- Job: the part of a webcam's folding clip that lies on a monitor's top edge, hooks over its front and carries the camera.
- Datum: the tilt axis. The monitor lies behind and below it.
- Tilt joint: takes a knuckle 18.4 mm wide and 8.4 mm across. A 3.4 mm bolt has its 6.2 mm head seated 15.2 mm to one side of centre; an M2.5 nut starts 12.2 mm to the other. A 6 mm coil spring under the head presses the knuckle sideways with 62 N. Caps close the ends at ±19.5 mm.
- Rear joint: axis 56.8 mm behind and 8.7 mm below, between ears 18.7 mm apart, on a 3.4 mm bolt, pressed with 107 N.
- Pads: two of 9 x 21 x 5 mm on the screen's edge; one of 31 x 9.5 x 1.5 mm against its front.
- Screens 5 to 30 mm thick, pushed forward with up to 9 N; at most 12 mm of bezel covered.
- The camera swings 4.5 mm above the axis.
- Indoors; 200,000 a year.

The leaf joins two friction hinges and a hook, so I mould it in ABS as one piece. The tool parts through the tilt axis, with slides for the ears and the rear knuckle.

- The plate is 43.4 mm wide and 6.2 mm thick. Its top is 4.2 mm above the axis, just under the camera's sweep. It is cored to a 2 mm skin with 1.2 mm ribs.
- The 5 mm pads stand in the 4.2 mm deep pocket, 0.8 mm proud.
- The lip reaches 10.2 mm past the pads, inside the 12 mm allowed. Behind its pad 1.8 mm remains: 9 N at the tip gives 6 × 9 × 9.5 / (31 × 1.8²) = 5 MPa.
- One ear is bored 6.4 mm, so bolt head and spring pass through and press the knuckle onto the other ear. Neither ear bends.
- The nut sits in a tapered hexagon that takes up its play, with 3 mm of plastic between it and the friction face.
- The rear knuckle stands on a pedestal and is cored from above.

The part in FreeCAD (millimetres):

```python
"""Upper leaf, drawn upside down: x runs along the tilt axis, y points to the front and z down."""

import FreeCAD as App
import Part
from FreeCAD import Vector
from math import cos, radians, sin, tan

KNUCKLE_R = 4.2
KNUCKLE_W = 18.4
HINGE_W = 39
BORE = 3.6
SOCKET_D = 6.4
EAR_PLAY = 0.3
NUT_AF, NUT_H, NUT_X = 5, 2, 12.2  # ISO 4032 M2.5
CLIP_W, CLIP_R, LEAF_T, LEAF_FRONT, LEAF_EDGE = 43.4, 5.5, 6.2, 8.7, 1.8
SPAN, RISE, ARM_POCKET = 56.8, 8.7, 6
LIP_T = 2.8
LIP_TOP = 13
LIP_PAD = (31, 9.5, 1.5)
LIP_SINK = 1
CLIP_WALL, RIB_T, DRAFT = 2, 1.2, 0.6
LEAF_FACE = LEAF_T - KNUCKLE_R

X, Y, Z = Vector(1, 0, 0), Vector(0, 1, 0), Vector(0, 0, 1)


def rounded(width, height, radius):
    x, y = width / 2, height / 2
    i, j = x - radius, y - radius
    edges = []
    for start, end, centre, angle in (
        ((-i, -y), (i, -y), (i, -j), 270),
        ((x, -j), (x, j), (i, j), 0),
        ((i, y), (-i, y), (-i, j), 90),
        ((-x, j), (-x, -j), (-i, -j), 180),
    ):
        edges.append(Part.LineSegment(Vector(*start, 0), Vector(*end, 0)).toShape())
        if radius > 0:
            edges.append(Part.makeCircle(radius, Vector(*centre, 0), Z, angle, angle + 90))
    return Part.Wire(edges)


def drafted(width, height, radius, length, draft=DRAFT):
    """A rounded block from z = 0 to length, which narrows on its way."""
    inset = abs(length) * tan(radians(draft))
    end = rounded(width - 2 * inset, height - 2 * inset, max(radius - inset, 0))
    return Part.makeLoft(
        [rounded(width, height, radius), end.translated(Vector(0, 0, length))], True, True
    )


def hexagon(af, x):
    r = af / cos(radians(30)) / 2
    points = [Vector(x, r * cos(radians(a)), r * sin(radians(a))) for a in range(0, 360, 60)]
    return Part.Wire(
        [Part.LineSegment(p, q).toShape() for p, q in zip(points, points[1:] + points[:1])]
    )


def ears(toward, thick, reach):
    """Two ears on arms that run toward +y (1) or -y (-1); their inner faces have draft both ways."""
    arms = Part.makeBox(
        HINGE_W, reach, thick, Vector(-HINGE_W / 2, min(toward * reach, 0), KNUCKLE_R - thick)
    )
    left, right = -KNUCKLE_W / 2, KNUCKLE_W / 2 + EAR_PLAY
    top = 2 * KNUCKLE_R
    flare = top * tan(radians(0.5))
    outline = [
        (left, 0),
        (left - flare, top),
        (right + flare, top),
        (right, 0),
        (right + flare, -top),
        (left - flare, -top),
        (left, 0),
    ]
    gap = Part.Face(Part.makePolygon([Vector(x, -2 * reach, z) for x, z in outline]))
    gap = gap.extrude(Vector(0, 4 * reach, 0))
    barrel = Part.makeCylinder(KNUCKLE_R, HINGE_W, Vector(-HINGE_W / 2, 0, 0), X)
    return barrel.fuse(arms).cut(gap)


def sockets():
    """The bolt's way through a pair of ears. Its head runs in the ear at +x, through which its spring pushes the knuckle
    onto the ear at -x; so no ear has to bend. The nut is drawn into a tapered hexagon there, and has no play."""
    way = Part.makeCylinder(BORE / 2, HINGE_W, Vector(-HINGE_W / 2, 0, 0), X)
    for k, floor in ((1, 0), (-1, NUT_X + NUT_H)):
        depth = HINGE_W / 2 - floor
        way = way.fuse(
            Part.makeCone(
                SOCKET_D / 2,
                SOCKET_D / 2 - depth * tan(radians(DRAFT)),
                depth,
                Vector(k * HINGE_W / 2, 0, 0),
                X * -k,
            )
        )
    nut_af = NUT_AF - 0.1 + 2 * NUT_H * tan(radians(4))
    nut = Part.makeLoft(
        [hexagon(nut_af, -NUT_X - NUT_H), hexagon(NUT_AF - 0.1, -NUT_X)], True, True
    )
    return way.fuse(nut)


PEDESTAL = KNUCKLE_R + RISE * tan(radians(DRAFT))
LEAF_L = SPAN + PEDESTAL - LEAF_FRONT
LEAF_MID = Vector(0, -LEAF_FRONT - LEAF_L / 2, 0)
LIP_BACK = -LEAF_FRONT - LIP_T

leaf = drafted(CLIP_W, LEAF_L, CLIP_R, LIP_TOP).fuse(drafted(CLIP_W, LEAF_L, CLIP_R, -KNUCKLE_R))
leaf = leaf.translated(LEAF_MID)
leaf = leaf.makeFillet(LEAF_EDGE, [e for e in leaf.Edges if e.BoundBox.ZMax < -KNUCKLE_R + 0.1])

# Lip, with round shoulders and a recess for its pad
outline = [
    (LIP_BACK - 0.15, LEAF_FACE),
    (LIP_BACK, LIP_TOP),
    (-LEAF_FRONT - 1, LIP_TOP),
    (-LEAF_FRONT, LIP_TOP - 1),
    (0, LIP_TOP + 1),
    (-2 * SPAN, LIP_TOP + 1),
    (-2 * SPAN, LEAF_FACE),
    (LIP_BACK - 0.15, LEAF_FACE),
]
waste = Part.Face(Part.makePolygon([Vector(-CLIP_W, y, z) for y, z in outline]))
leaf = leaf.cut(waste.extrude(Vector(2 * CLIP_W, 0, 0)))
shoulders = Part.makeBox(
    CLIP_W + 0.2, 2 * SPAN, 2 * LIP_TOP, Vector(-CLIP_W / 2 - 0.1, -2 * SPAN, -LIP_TOP)
)
shoulders = shoulders.makeFillet(6, [e for e in shoulders.Edges if e.BoundBox.YLength > SPAN])
leaf = leaf.common(shoulders)
flare = 2 * LIP_PAD[1] * tan(radians(DRAFT))
leaf = leaf.cut(
    drafted(LIP_PAD[0] + 0.2 + flare, 2 * LIP_SINK + flare, 0, -LIP_PAD[1]).translated(
        Vector(0, LIP_BACK, LIP_TOP)
    )
)

# Ribbed pocket
pocket_y = LEAF_MID.y - 0.5
depth = LEAF_T - CLIP_WALL
flare = 2 * depth * tan(radians(DRAFT))
pocket = drafted(
    CLIP_W - 2 * CLIP_WALL, LEAF_L - 2 * CLIP_WALL - 1, CLIP_R - CLIP_WALL, -depth
)
for x, y, width, height in (
    (-(KNUCKLE_W - RIB_T) / 2, 0, RIB_T, LEAF_L),
    ((KNUCKLE_W - RIB_T) / 2, 0, RIB_T, LEAF_L),
    (0, 0, CLIP_W, RIB_T),
    (0, -SPAN - pocket_y, KNUCKLE_W - RIB_T, 2 * PEDESTAL + 0.4),
):
    rib = drafted(width + flare, height + flare, 0, depth)
    pocket = pocket.cut(rib.translated(Vector(x, y, -depth)))
leaf = leaf.cut(pocket.translated(Vector(0, pocket_y, LEAF_FACE)))

# Rear knuckle on its pedestal
side = -KNUCKLE_W / 2
foot_back = Vector(side, -SPAN - PEDESTAL, 0)
back = Vector(side, -SPAN - KNUCKLE_R, RISE)
crown = Vector(side, -SPAN, RISE + KNUCKLE_R)
front = Vector(side, -SPAN + KNUCKLE_R, RISE)
foot_front = Vector(side, -SPAN + PEDESTAL, 0)
profile = Part.Wire(
    [
        Part.LineSegment(foot_back, back).toShape(),
        Part.Arc(back, crown, front).toShape(),
        Part.LineSegment(front, foot_front).toShape(),
        Part.LineSegment(foot_front, foot_back).toShape(),
    ]
)
knuckle = Part.Face(profile).extrude(Vector(KNUCKLE_W, 0, 0))
knuckle = knuckle.cut(
    Part.makeCylinder(BORE / 2, KNUCKLE_W + 2, Vector(side - 1, -SPAN, RISE), X)
)
leaf = leaf.fuse(knuckle)
for k in (1, -1):  # cored out
    leaf = leaf.cut(
        drafted(6.6, 4.4, 1, RISE + 0.6).translated(
            Vector(k * (KNUCKLE_W / 2 - 1) / 2, -SPAN, -KNUCKLE_R)
        )
    )

leaf = leaf.fuse(ears(-1, 2 * KNUCKLE_R, LEAF_FRONT + 1.6)).cut(sockets())

# Pockets in the arms' sides
for k in (1, -1):
    leaf = leaf.cut(
        drafted(4.4, 3, 0.6, -k * 8, 1)
        .rotated(Vector(0, 0, 0), Y, 90)
        .translated(Vector(k * HINGE_W / 2, -ARM_POCKET, 0))
    )

result = leaf.removeSplitter()
Part.show(result)
```
